A toy dinosaur, 270 mm tall, needs a row of spines down its back. Children from three years will grab them and fall on them.

Measure x rearward from the front axle and z up from the floor.
- The body is two shell halves with 1.8 mm walls. They close sideways on the middle plane, and can be opened and ribbed there to suit the crest.
- Along that plane the back runs through (43, 150), (54, 146), (65, 141.5), (74.5, 137.5) and (83.5, 132.8). It falls away to the sides: 9.5 mm from the plane it is about 1.5 mm lower at the front of the crest and 2.5 mm lower at the rear.
- The neck's collar ends at x = 37, and the moving tail begins at x = 87. Stay between them.
- The crest must stay on under a 30 N pull in any direction.
- No point may hurt.
- 100,000 a year.

Spines that a child may fall on have to bend, so the crest is injection moulded in soft PVC. Its highest spine stands about 18 mm above the back, on a root 14 mm wide.

The closing shells can hold it without glue or screws. A flange 19 mm wide and 1.4 mm thick runs 3.7 mm under the skin and follows the line of the back. It reaches 2.5 mm past the root on each side, over a length of 39 mm. A 30 N pull, spread evenly, puts 0.38 N on each millimetre of edge. Over the 2.5 mm ledge that bends the flange with about 3 MPa, which soft PVC can take. A pull on an end spine is to be tested.

The crest is hollow from below, with walls of about 1.8 mm at its sides. That avoids a thick core that would cool slowly and sink, except at the front: the hollow starts 6.5 mm behind the front end, and leaves a solid lump there up to 12 mm wide. Before the mould is cut, the hollow must be brought forward to 2.5 mm from that end. The mould parts under the flange, so the parting line is hidden inside the body.

The part in FreeCAD (millimetres):

```python
"""Back crest."""

import FreeCAD as App
import Part
from FreeCAD import Vector
from math import cos, dist, pi, sin, sqrt

WALL = 1.8
DEEP = 50  # further than any skin stands from its seam
BACK_CREST = [(40.5, 151.6), (48, 156.7), (56, 159.8), (59.2, 157.9), (61.6, 154.2), (66.3, 155.8), (72.3, 156.7), (75.1, 153.5), (77.4, 147.3), (81.5, 145.3), (84.2, 143.8), (85.7, 139.5), (86.6, 133.5)]
BACK_CREST_BACK = [(36, 153), (43, 150), (54, 146), (65, 141.5), (74.5, 137.5), (83.5, 132.8), (90, 128)]
CREST_HALF = 7
CREST_FLANGE = 9.5
BACK_CREST_DROP = 3.7


def glide(rows, knots, at):
    """The row at a place between the knots, on a smooth curve through all rows."""
    k = min(max(sum(knot <= at for knot in knots) - 1, 0), len(knots) - 2)
    step = knots[k + 1] - knots[k]
    t = min(max((at - knots[k]) / step, 0), 1)

    def slope(i, column):
        sides = [(knots[j + 1] - knots[j], rows[j + 1][column] - rows[j][column]) for j in (i - 1, i) if 0 <= j < len(rows) - 1]
        return sum(rise / run ** 2 for run, rise in sides) / sum(1 / run for run, _ in sides)

    return [(1 + 2 * t) * (1 - t) ** 2 * a + t * t * (3 - 2 * t) * b + step * t * (1 - t) * ((1 - t) * slope(k, c) - t * slope(k + 1, c))
            for c, (a, b) in enumerate(zip(rows[k], rows[k + 1]))]


def table(rows, x):
    """The second column of a table at x in its first."""
    return glide(rows, [r[0] for r in rows], x)[1]


def even(rows, count, columns=2):
    """So many rows at even steps along the curve through the given ones."""
    knots = [0]
    for a, b in zip(rows, rows[1:]):
        knots.append(knots[-1] + dist(a[:columns], b[:columns]))
    return [glide(rows, knots, knots[-1] * k / (count - 1)) for k in range(count)]


def level(outline, y):
    """Points of a side view, at y."""
    return [Vector(p[0], y, p[1]) for p in outline]


def spline(points, parameters=None):
    curve = Part.BSplineCurve()
    if parameters:
        curve.interpolate(Points=points, Parameters=parameters)
    else:
        curve.interpolate(points)
    return curve.toShape()


def vault(arches):
    """A solid lofted through arches that stand on one plane."""
    wires = [Part.Wire([spline(a, [float(i) for i in range(len(a))])]) for a in arches]
    roof = Part.makeLoft(wires, False, False, False, 8).Faces[0]
    edges = sorted(roof.Edges, key=lambda e: abs(e.CenterOfMass.z - arches[0][0].z))
    chords = [Part.makeLine(e.Vertexes[0].Point, e.Vertexes[1].Point) for e in edges[2:]]
    ends = [Part.Face(Part.Wire([e, chord])) for e, chord in zip(edges[2:], chords)]
    floor = Part.Face(Part.Wire([edges[0], chords[0], edges[1], chords[1]]))
    shell = Part.makeCompound([roof, floor, *ends])
    shell.sewShape()
    return Part.Solid(shell.Shells[0])


def band(curve, corners, y0, y1):
    """A smooth curve closed by straight lines, drawn from y0 to y1."""
    points = level(curve, y0)
    corners = [points[-1], *level(corners, y0), points[0]]
    lines = [Part.makeLine(a, b) for a, b in zip(corners, corners[1:])]
    return Part.Face(Part.Wire([spline(points), *lines])).extrude(Vector(0, y1 - y0, 0))


def beside(line, by):
    """A run of points, moved to its right."""
    ways = [Vector(b[1] - a[1], a[0] - b[0], 0).normalize() for a, b in zip([line[0], *line], [*line[1:], line[-1]])]
    return [(p[0] + by * n.x, p[1] + by * n.y) for p, n in zip(line, ways)]


def crest_half(tops, x):
    """Half the width of a crest at its root."""
    along = (x - tops[0][0] + 0.05) / (tops[-1][0] - tops[0][0] + 0.1)
    return CREST_HALF * sqrt(min(along / 0.3, 1) * (2 - min(along / 0.3, 1))) * sqrt(min((1 - along) * 9, 1) * (2 - min((1 - along) * 9, 1)))


def crest_skin(tops, back, wall=0.0):
    """With z up. With wall: the room inside."""
    first, last, floor, arches = tops[0][0], tops[-1][0], min(z for _, z in back) - 6 - wall, []
    rows = [(x, table(tops, x), crest_half(tops, x)) for x in (first + (last - first) * k / 120 for k in range(121))]
    if wall:
        soft = lambda x: sum(table(tops, x + k) for k in range(-3, 4)) / 7
        rows = [(x, soft(x) - 2 * wall, crest_half(tops, x) - wall) for x, *_ in rows if first + 6.5 < x < last - 2.6]
    for x, top, half in even(rows, 60, columns=3):
        root = min(table(back, x) - wall, top - 1.5)
        skirt = [Vector(x, half + 0.02 * (root - z), z) for z in (floor + (root - floor) * k / 4 for k in range(4))]
        cap = [Vector(x, half * cos(k * pi / 10), root + (top - root) * (0.4 * k / 5 * (2 - k / 5) + 0.6 * sin(k * pi / 10))) for k in range(6)]
        side = [p + Vector(0.03 * (p.z - root) * (0.5 - (x - first) / (last - first)), 0, 0) for p in skirt + cap]
        arches.append([*side, *[Vector(p.x, -p.y, p.z) for p in side[-2::-1]]])
    return vault(arches)


def crest_flange(tops, back, drop):
    """The flange of a crest, which lies under the skin."""
    upper, lower = (level(beside(even(back, 16), by), -CREST_FLANGE) for by in (drop, drop + 1.5))
    outline = Part.Wire([spline(upper), Part.makeLine(upper[-1], lower[-1]), spline(lower), Part.makeLine(lower[0], upper[0])])
    flange = Part.Face(outline).extrude(Vector(0, 2 * CREST_FLANGE, 0))
    x0, x1 = tops[0][0] + 3, tops[-1][0] - 4
    return flange.common(Part.makeBox(x1 - x0, 2 * DEEP, 300, Vector(x0, -DEEP, 0)))


def crest_parting(back, drop):
    """All that lies below the parting."""
    line = [(back[0][0] - 30, back[0][1] - drop - 1), *beside(even(back, 16), drop + 1.4)]
    return band(line[1:], [(line[-1][0] + 30, line[-1][1]), (line[-1][0] + 30, 50), (line[0][0], 50), line[0]], -60, 60)


skin = crest_skin(BACK_CREST, BACK_CREST_BACK)
skin = skin.fuse(crest_flange(BACK_CREST, BACK_CREST_BACK, BACK_CREST_DROP)).removeSplitter()
room = crest_skin(BACK_CREST, BACK_CREST_BACK, WALL)

shell = skin.cut(crest_parting(BACK_CREST_BACK, BACK_CREST_DROP))
shell = shell.cut(room)

result = shell.removeSplitter()
Part.show(result)
```
